- Two per servo, 100,000 a year: one at each end of a fixed gear pin, spreading the pin's load into the plastic housing.
- Pin: hardened and ground, 1.99 mm across. It should sit without noticeable play but slide in by hand when the housing is closed.
- Housing: glass-filled nylon, warm in use. Keep the pressure on it below 60 MPa. The seat can be up to 7 mm across and 1.8 mm deep.
- Load: up to 310 N sideways at motor stall, in either direction, for seconds at a time.
- Gears turn on the pin between the two bushes. The end of a steel pinion, up to 5.8 mm across, rubs on the bush's inner face with light thrust, in grease.
- The same piece should fit both ends, either way round.

Even over the full 1.8 mm of depth, the bare pin would load the nylon with about 86 MPa, so the outside diameter decides this part. At 6.5 mm, with about 1.0 mm of straight seat left after the lead-ins, 310 N gives 48 MPa. That size also leaves a flat face 6.3 mm across, enough for the whole 5.8 mm pinion end to run on.

The bush is turned from brass bar. Brass cuts quickly and runs well against hardened steel in grease.

It is 1.5 mm long, which fits the depth allowed. The bore is 2.00 mm, 0.01 mm over the pin: snug, yet the pin still enters by hand. All four edges are broken by 0.1 mm, to guide the pin in and the bush into its seat. Both ends are the same, so it can't be fitted the wrong way round.

CAD program (CadQuery, mm):

```python
"""Pin bush."""

import cadquery as cq

BREAK = 0.1
CENTRE_SEAT = 2.0
BUSH_D = 6.5
BUSH_L = 1.5

result = (
    cq.Workplane("XY")
    .circle(BUSH_D / 2)
    .circle(CENTRE_SEAT / 2)
    .extrude(BUSH_L)
    .faces("<Z or >Z")
    .edges()
    .chamfer(BREAK)
)
```
